This open vessel holds the bath in which an ultrasonic atomiser turns disinfectant into mist, 200 a year; it slides out rearward for cleaning on two rails 170 mm apart, and hangs from their upper faces, the datum for heights. From its upright axis, a lid seals on top of it with six M4 screws at radius 90 (0, 50, 130, 180, 230 and 310 degrees from the front) and two more, into the rails, at 90 to each side and 60 to the rear; the atomiser, 96 mm across, stands inside on M4 screws 30 to each side and 16 forward. The liquid stands 25 mm below the datum, a 14 mm overflow pipe passes through the floor 57 to the left, a 9 mm drain spigot with a 4 mm bore leaves near the floor at 205 degrees (counted from the front by way of the left), and a tray 75 mm below the datum limits the depth.

The vessel must resist disinfectant and take welded fittings, so it is polypropylene, vacuum formed from sheet with a 2.5 mm wall. The cup has 2.5 times the area of its mouth, so 2.5 mm sheet would thin to about 1 mm there: the sheet must start at about 6 mm, be pushed down by a plug so that it thins evenly, and have its flange milled to 2.5 mm. At 200 a year a simple forming tool is enough.

The cup is 164 mm across under its flange and so passes between the rails with 3 mm on each side; the 2.5 mm radius under the flange leaves 0.6 mm of that at the rails' upper edges. It is 70.5 mm deep, which leaves room for screw heads above the tray. Its radius shrinks by 4 mm toward the floor and the lower corner has a 10 mm radius, so it leaves the mould easily and wipes clean.

The flange does three jobs: it slides on the rails, carries the bath and seals to the lid. It is a 196 mm disc with two ears at the rear for the screws into the rails.

The drain hole is in the side wall, its lower edge 2 mm above the inner floor. The spigot's 4 mm bore begins 4.5 mm above that floor, so about 40 ml stays behind round the atomiser, and is tipped out once the vessel is out. The overflow hole lies on the cross axis, where braking hardly changes the level.

The model, in OpenSCAD:

```openscad
/*
Chamber, drawn about its own upright axis; the front is -y and the left is +x.

z counts from the floor under the robot that carries it: the rails' upper faces, the datum, are at z = 331.5.
The constants give places from the robot's upright axis, which lies WET_Y ahead of the chamber's.
*/

$fn = 96;

WALL = 2.5;  // all formed shells
TRIM = 10;  // how far a form runs on past the trimmed edge
CLEAR = 4.5;  // M4
HEAVY_PLATE = 6;
PLATE = 4;
SIDES = [1, -1];  // the robot's left, then its right
CHASSIS_Z = 64;
CHASSIS_FACE = CHASSIS_Z + HEAVY_PLATE;
WET_Y = 16;  // centre of the drip tray and the chamber
PILLAR_L = 166;
DECK_Z = CHASSIS_FACE + PILLAR_L;
DECK_FACE = DECK_Z + PLATE;
STANDOFF_L = 80;
REST_AT = [90, 16];
RUNNER_T = 8;
LID_SCREW_R = 90;
LID_SCREW_ANGLES = [0, 50, 130, 180, 230, 310];
THUMB_SCREW_Y = 76;
EAR_R = 8;
CHAMBER_R = 82;
CHAMBER_FLOOR = 261;
FLOOR_R = 10;  // outer radius between floor and side
NECK_R = 2.5;  // outer radius between side and flange
LID_R = 98;
SEAL_WASHER_T = 1;  // a bonded seal lies under each screw and standoff that goes through a wet floor
RUNNER_Z = DECK_FACE + WALL + SEAL_WASHER_T + STANDOFF_L;
FLANGE_Z = RUNNER_Z + RUNNER_T;
GASKET_SQUEEZED = 2;
LID_Z = FLANGE_Z + WALL + GASKET_SQUEEZED;
ATOMISER_Y = 0;
ATOMISER_SCREW = 30;
OVERFLOW_AT = [57, WET_Y];
OVERFLOW_D = 14;
SUMP_ANGLE = 205;
SUMP_Z = 270;
SUMP_D = 9;
PORT_DEPTH = 8;  // to each side of a port's place

function mirrored(points) = [for (p = points, side = SIDES) [side * p[0], p[1]]];

function polar(radius, angle, centre = [0, 0]) =
    centre + radius * [sin(angle), -cos(angle)];

LID_HOLES = [for (angle = LID_SCREW_ANGLES) polar(LID_SCREW_R, angle, [0, WET_Y])];
THUMB_SCREWS = mirrored([[REST_AT[0], THUMB_SCREW_Y]]);
ATOMISER_SCREWS = mirrored([[ATOMISER_SCREW, ATOMISER_Y]]);

// Of lid, gasket and flange, about the chamber's axis: a disc with an ear for each thumb screw.
module lid_outline() {
    x = REST_AT[0] + EAR_R;
    y = THUMB_SCREW_Y + EAR_R - WET_Y;
    offset(r = -EAR_R) offset(delta = EAR_R) {
        circle(LID_R, $fn = 240);
        hull() {
            translate([-x, 0]) square([2 * x, y - EAR_R]);
            for (side = SIDES)
                translate([side * (x - EAR_R), y - EAR_R]) circle(EAR_R);
        }
    }
}

// The filled profile of the cup and its flange, wall inside the outer face.
module chamber_profile(wall) {
    offset(r = -NECK_R - wall) offset(delta = NECK_R + wall)
        offset(r = FLOOR_R - wall) offset(delta = -FLOOR_R)
            polygon([
                [-CHAMBER_R, CHAMBER_FLOOR],
                [CHAMBER_R - 4, CHAMBER_FLOOR],
                [CHAMBER_R, FLANGE_Z],
                [1.5 * LID_R, FLANGE_Z],
                [1.5 * LID_R, FLANGE_Z + 3 * TRIM],
                [-CHAMBER_R, FLANGE_Z + 3 * TRIM]
            ]);
}

// A cup and its flange, which runs on past the trimmed edge.
module chamber_form() {
    rotate_extrude($fn = 240)
        intersection() {
            difference() {
                chamber_profile(0);
                chamber_profile(WALL);
            }
            square([1.5 * LID_R - TRIM, FLANGE_Z + TRIM]);
        }
}

difference() {
    intersection() {
        chamber_form();
        linear_extrude(FLANGE_Z + TRIM) lid_outline();
    }

    translate([0, -WET_Y, 0]) {
        for (at = concat(LID_HOLES, THUMB_SCREWS, ATOMISER_SCREWS))
            translate(at) cylinder(d = CLEAR, h = LID_Z);
        translate([OVERFLOW_AT[0], OVERFLOW_AT[1], CHAMBER_FLOOR])
            cylinder(d = OVERFLOW_D, h = 2 * PORT_DEPTH, center = true);
    }

    // sump port, through the side
    rotate([0, 0, SUMP_ANGLE])
        translate([0, -(CHAMBER_R - 2.9), SUMP_Z])
            rotate([90, 0, 0])
                cylinder(d = SUMP_D, h = 2 * PORT_DEPTH, center = true);
}
```
